On top of a welding carriage's flat metal base, this part encloses the circuit board. Datum: the base's surface z = 0, the board's centre x = y = 0. The board is 37 × 96 mm and is screwed to the base, which also cools it. A separate flat lid lies on this part at z = 32 and carries two cable sockets. Four M4 screws at x = ±17, y = ±56 run from the lid down into the base.

A round panel socket faces the rear: a 16 mm hole at x = 0, z = 18, with M2.5 screws 11 mm above and below it. The motor's 4 mm lead enters from the right at y = 4, z = 25, in a slit grommet for a notch 10 mm wide. The lead must go in and out with its plug fitted. Spatter, dust and knocks are normal. 200 a year.

The base is already a floor and the lid a roof, so this is only a frame, open at both ends. It is milled from 6061 with one through pocket, which at 200 a year needs no casting tool, and the board stays on the metal that cools it.

Outside it measures 44 × 128 mm and stands 32 mm high. The side walls are 2.5 mm thick, which leaves 39 mm for the 37 mm board. The end walls are 4 mm, so the M2.5 socket screws get about nine threads.

Solid corners carry the four long screws through 4.5 mm holes. They narrow the pocket to 24 mm at its ends, where the socket's body still fits, and leave 100 mm between them for the board. The pocket's corner radius (`BOX_INNER_R`) is 3 mm, because the board's four corners are square. With a radius of 5 mm, each would lie 4 mm across and 3 mm along from the radius's centre, so it would touch the metal, and the play in the screw holes could make it jam. The 3 mm radius leaves a gap of 0.76 mm.

The lead's opening is a notch 10 mm wide, from z = 20 up to the rim. Lead, plug and grommet drop in from above, and the lid shuts them in.

The part in build123d (millimetres):

```python
"""Junction box."""

from typing import NamedTuple
from build123d import *

COARSE = {2: 0.4, 2.5: 0.45, 3: 0.5, 4: 0.7, 5: 0.8, 6: 1, 8: 1.25, 10: 1.5}  # ISO metric pitches
CLEAR = {2: 2.4, 2.5: 2.9, 3: 3.4, 4: 4.5, 5: 5.5, 6: 6.6}  # ISO 273 clearance holes
G14, G14_PITCH = 13.16, 1.337  # ISO 228 G1/4
LEAD_IN = 0.4  # chamfer at the mouth of a seat
DRILL_POINT = 0.3  # height of a 118 degree point, in diameters
SUNK = 0.1  # a countersunk head lies this far under the face
TOP = (0, 0, 1)
RIGHT = (1, 0, 0)
REAR = (0, 1, 0)


class Holes(NamedTuple):
    """Like holes whose mouths lie at points and open toward side. Kinds: drill, tap, ream, bore (a flat-bottomed
    seat), recess (flat-bottomed, no fit) and sink (for a countersunk screw of size d)."""
    kind: str
    d: float
    depth: float
    side: tuple
    points: list
    through: bool = False
    run_out: float = 0.6  # how much deeper the drill goes than the reamer; 0 where a pin seats on the point
    lead_in: float = LEAD_IN  # 0 where a countersink has no room

    @property
    def pitch(self):
        return G14_PITCH if self.d == G14 else COARSE[self.d]

    @property
    def pilot(self):
        """Diameter and depth that are drilled before a tap or a reamer."""
        if self.kind == "tap":
            return round(self.d - self.pitch + 0.01, 1), self.depth + 1.6 * self.pitch
        return round(self.d - 0.2, 1), self.depth + self.run_out

    @property
    def mouth(self):
        return 2.24 * self.d + 2 * SUNK if self.kind == "sink" else self.d + 2 * self.lead_in


def level(z, places):
    return [(x, y, z) for x, y in places]


def grid(first, second):
    return [(a, b) for a in first for b in second]


def pair(middle, apart):
    return middle - apart / 2, middle + apart / 2


BOX_W = 44
BOX_L = 128
BOX_H = 36
BOX_R = 2
BOX_WALL, BOX_END, BOX_TOP, BOX_BOSS, BOX_INNER_R = 2.5, 4, 4, (10, 14), 3  # the inner radius clears the board's square corners
BOX_RIM = BOX_H - BOX_TOP  # the top is a lid
BOX_PLACES = grid(pair(0, 34), pair(0, 112))
TRIGGER_Z = 18
GROMMET = (4, 25)
GROMMET_W = 10
SOCKET_HOLE = 16
SOCKET_SCREWS = 22
BOX_TRIGGER = Holes("drill", SOCKET_HOLE, BOX_END, REAR, [(0, BOX_L / 2, TRIGGER_Z)], True)
BOX_HOLES = [BOX_TRIGGER,
             Holes("tap", 2.5, BOX_END, REAR, [(0, BOX_L / 2, z) for z in pair(TRIGGER_Z, SOCKET_SCREWS)], True),
             Holes("drill", CLEAR[4], BOX_RIM, TOP, level(BOX_RIM, BOX_PLACES), True)]
UP = (Align.CENTER, Align.CENTER, Align.MIN)


def seat(point, side, x_dir=None):
    """The place of a part whose z axis points toward side."""
    return Location(Plane(point, x_dir=x_dir or (REAR if abs(side[0]) > 0.9 else (side[1], -side[0], 0) if side[0] else RIGHT), z_dir=side))


def outline(*corners):
    """A polygon; a corner with a third number is rounded to that radius."""
    with BuildSketch(mode=Mode.PRIVATE) as shape:
        Polygon(*[corner[:2] for corner in corners], align=None)
        for x, y, r in (corner for corner in corners if len(corner) == 3 and corner[2]):
            fillet(shape.vertices().sort_by_distance((x, y, 0))[0], r)
    face = shape.face()
    return face if face.normal_at().Z > 0 else -face


def half(*corners):
    """Half section of a turned piece from its corners (radius, z)."""
    return Plane.XZ * outline(*corners)


def cut_holes(table):
    """Cuts a hole table into the part that is being built. Threads are plain, at their major diameter."""
    for holes in table:
        r, deep = holes.d / 2, -holes.depth
        if holes.kind == "sink":
            corners = [(holes.mouth / 2, 0), (r, r - holes.mouth / 2), (0, r - holes.mouth / 2)]
        else:
            corners = [(holes.mouth / 2, 0), (r, -holes.lead_in)] if holes.kind in ("ream", "bore") and holes.lead_in else [(r, 0)]
            corners += [(r, deep)]
            if holes.through or holes.kind in ("bore", "recess"):
                corners += [(0, deep)]
            elif holes.kind == "drill":
                corners += [(0, deep - DRILL_POINT * holes.d)]
            else:
                d, depth = holes.pilot
                corners += [(d / 2, deep), *[(d / 2, -depth)] * (depth > holes.depth), (0, -depth - DRILL_POINT * d)]
        tool = Solid.revolve(half((0, 0), *corners), 360, Axis.Z)
        with Locations(*[seat(point, holes.side) for point in holes.points]):
            add(tool, mode=Mode.SUBTRACT)


wide, neck, long, short = BOX_W / 2 - BOX_WALL, BOX_W / 2 - BOX_BOSS[0], BOX_L / 2 - BOX_END, BOX_L / 2 - BOX_BOSS[1]
corner = [(wide, short, BOX_INNER_R), (neck, short, 0.9), (neck, long, BOX_INNER_R)]
side = [(x, -y, r) for x, y, r in corner[::-1]] + corner
with BuildPart() as box:
    with BuildSketch():
        RectangleRounded(BOX_W, BOX_L, BOX_R)
        add(outline(*side, *[(-x, -y, r) for x, y, r in side]), mode=Mode.SUBTRACT)
    extrude(amount=BOX_RIM)
    with Locations((BOX_W / 2, GROMMET[0], GROMMET[1] - GROMMET_W / 2)):
        Box(3 * BOX_WALL, GROMMET_W, BOX_H, align=UP, mode=Mode.SUBTRACT)
    cut_holes(BOX_HOLES)

result = box.part
```
